This is the springy core of the front bumper on a floor robot; 300 a year. Each end is screwed to a lever on an upright rod. The rods stand 615 mm apart; take the line between them as datum. Each lever offers a flat face 12.5 mm inside its rod, turned 7° so that the two faces close in toward the rear, with M6 screws 39 and 74 mm ahead of the rod and 80 mm above the floor. A 4 mm rubber facing is glued outside and laps both edges by 2 mm.

With its facing, the bumper must reach at least 615 mm ahead of the datum, stay within 678 mm of width, and lie between 25 and 125 mm above the floor. Steered parts sweep a 255 mm radius about a point 67 mm ahead of the datum, on the centre line; within 38° of straight ahead, the lowered tiller reaches out to 405 mm. A push anywhere must swing a lever outward; at the nose, within 40 mm and 60 N. It must spring back.

A push has to travel round the hoop to the levers, so the band must bulge without taking a set. I use hardened spring strip, 1 mm thick, laser-cut flat and rolled. Stiffness grows with the cube of thickness: 1.5 mm would be 3.4 times as stiff and spoil the light trip.

In plan it is an oval: a 261 mm radius round the nose, about 515 mm along each flank, and straight ends at 7° that lie flat on the levers. Curved flanks bulge outward when the nose is pushed; straight ones could buckle either way. The rolls leave 10 mm flat between the radii. The band is 636 mm wide and reaches 635 mm ahead of the rods, 639 with rubber.

It is 86 mm high, from 34 to 120 mm above the floor, and 10 mm lower toward its ends. Each end has two 6.6 mm holes. I estimate a trip at 35 mm and 43 N on the nose, to be tested.

The part in CadQuery (millimetres):

```python
"""Bumper band: x to the robot's left, y to the rear, z up from the floor.

The part's origin lies under the centre of the nose's radius, 374 mm ahead of the line between the rods.
BAND_Y, BAND_STEP, BAND_KNEE and ROD_AT count y from the drive axle, 636 mm behind that line.
"""

import math
import cadquery as cq


def sin(degrees):
    return math.sin(math.radians(degrees))


def cos(degrees):
    return math.cos(math.radians(degrees))


def polar(at, r, angle):
    return (at[0] + r * cos(angle), at[1] + r * sin(angle))


CLEAR = {3: 3.4, 4: 4.5, 5: 5.5, 6: 6.6, 8: 9, 10: 11}  # screw holes, ISO 273 medium
BAND_Y, BAND_NOSE_R, BAND_NOSE_ANGLE, BAND_TOE, BAND_Z, BAND_STEP = -1010, 265, 53, 7, (32, 122), (-840, 112)
BAND_FLAT = 10  # the rolls leave a flat between two radii
BAND_T, FACING_T, FACING_LAP = 1, 4, 2  # the rubber stands past both edges of the strip
BUMPER_Z = 80
BAND_END = -19
BUMPER_SCREWS = (-74, -39)
ROD_AT = (307.5, -636)
BOSS_D = 25
HOOP_T = FACING_T + BAND_T
BAND_KNEE = polar(polar((0, BAND_Y), BAND_NOSE_R, BAND_NOSE_ANGLE - 90), BAND_FLAT, BAND_NOSE_ANGLE)
BAND_FLANK_R = ((ROD_AT[0] - BAND_KNEE[0]) * cos(BAND_TOE) + (ROD_AT[1] - BAND_KNEE[1]) * sin(BAND_TOE) - BOSS_D / 2 + HOOP_T) / (1 - sin(BAND_NOSE_ANGLE - BAND_TOE))

HOOP_END = polar((ROD_AT[0], ROD_AT[1] - BAND_Y), -BOSS_D / 2, BAND_TOE)  # on the strip's inner face, beside the left rod


def bumper_line(inset):
    """The hoop's plan about the centre of its nose, so far inside its outer face."""
    knee, nose, side = BAND_NOSE_ANGLE - 90, BAND_NOSE_R - inset, BAND_FLANK_R - inset
    centre = polar((BAND_KNEE[0], BAND_KNEE[1] - BAND_Y), -BAND_FLANK_R, knee)
    end = polar(polar(HOOP_END, HOOP_T - inset, BAND_TOE), BAND_END, BAND_TOE + 90)
    left = [end, polar(centre, side, BAND_TOE), polar(centre, side, (knee + BAND_TOE) / 2), polar(centre, side, knee), polar((0, 0), nose, knee)]
    return left + [(0, -nose)] + [(-x, y) for x, y in left[::-1]]


def trace(sketch, line):
    """Draws a bumper line from its first point: flank, nose, flank, with flats between."""
    return (
        sketch.lineTo(*line[1])
        .threePointArc(line[2], line[3])
        .lineTo(*line[4])
        .threePointArc(line[5], line[6])
        .lineTo(*line[7])
        .threePointArc(line[8], line[9])
        .lineTo(*line[10])
    )


def bumper_strip(inset, t, lap, hole):
    low, top, step = BAND_Z[0] + lap, BAND_Z[1] - lap, BAND_STEP[1] - lap
    outer, inner = bumper_line(inset), bumper_line(inset + t)[::-1]
    sketch = trace(cq.Workplane("XY", origin=(0, 0, low)).moveTo(*outer[0]), outer)
    strip = trace(sketch.lineTo(*inner[0]), inner).close().extrude(top - low)

    start, rear = BAND_STEP[0] - BAND_Y, ROD_AT[1] - BAND_Y
    relief = (
        cq.Workplane("YZ")
        .polyline([(start, top), (start + 20, step), (rear, step), (rear, top)])
        .close()
        .extrude(BAND_FLANK_R, both=True)
    )

    flank = cq.Plane(
        origin=(*HOOP_END, BUMPER_Z),
        xDir=(-sin(BAND_TOE), cos(BAND_TOE), 0),
        normal=(cos(BAND_TOE), sin(BAND_TOE), 0),
    )
    holes = (
        cq.Workplane(flank)
        .pushPoints([(y, 0) for y in BUMPER_SCREWS])
        .circle(hole / 2)
        .extrude(1.5 * HOOP_T, both=True)
    )
    return strip.cut(relief).cut(holes).cut(holes.mirror("YZ"))


result = bumper_strip(FACING_T, BAND_T, FACING_LAP, CLEAR[6])
```
